Three joints on our slope mower are closed by an M16 bolt in the end of a 40 mm shaft, and all three should share one retaining disc. That makes 450 a year.

At the two wheels, the disc holds a hub on its shaft. The hub's end face is a ring from 42 to 58 mm diameter, and the shaft's end lies 2 mm below it. The whole joint sits inside a tube with a 62 mm bore. The worst axial load is 3.6 kN, the machine's full weight acting sideways.

At the front tool's pivot, the disc is clamped on the end of a 40 mm pin, which stands 0.3 mm proud of a tube of 60 mm outside and 44 mm bore. It must keep the pin from pulling out, and the pin must still turn.

Under each bolt head lies a locking washer of 25.4 mm outside diameter. Mud and water get at the pivot.

The disc must reach over a 44 mm bore and still go into a 62 mm one. I make it 58 mm across: it covers the hub's whole end face and clears the tube by 2 mm all round. The hole is 17 mm for the M16 bolt.

At the wheels it bridges from the locking washer to the hub, a lever of about 8 mm. Under 3.6 kN the ring bends with 3600 × 8.3 / 2π = 4.8 N m. Its section, 20.5 wide and 6 thick, then sees about 39 MPa on average and about 80 MPa at the bore's edge, so S235 is enough. It does limit the bolt: the bore's edge yields from about 10 kN of preload, and above roughly 20 kN the whole disc would start to dish, so the bolt gets a reduced torque and relies on its locking washer.

A flat disc needs only the laser. Zinc plating keeps rust off.

The model, in CadQuery:

```python
"""End washer."""

import cadquery as cq

WASHER_T = 6

bore = 17
outside = 58
t = WASHER_T

result = cq.Workplane("XY").circle(outside / 2).circle(bore / 2).extrude(t)
```
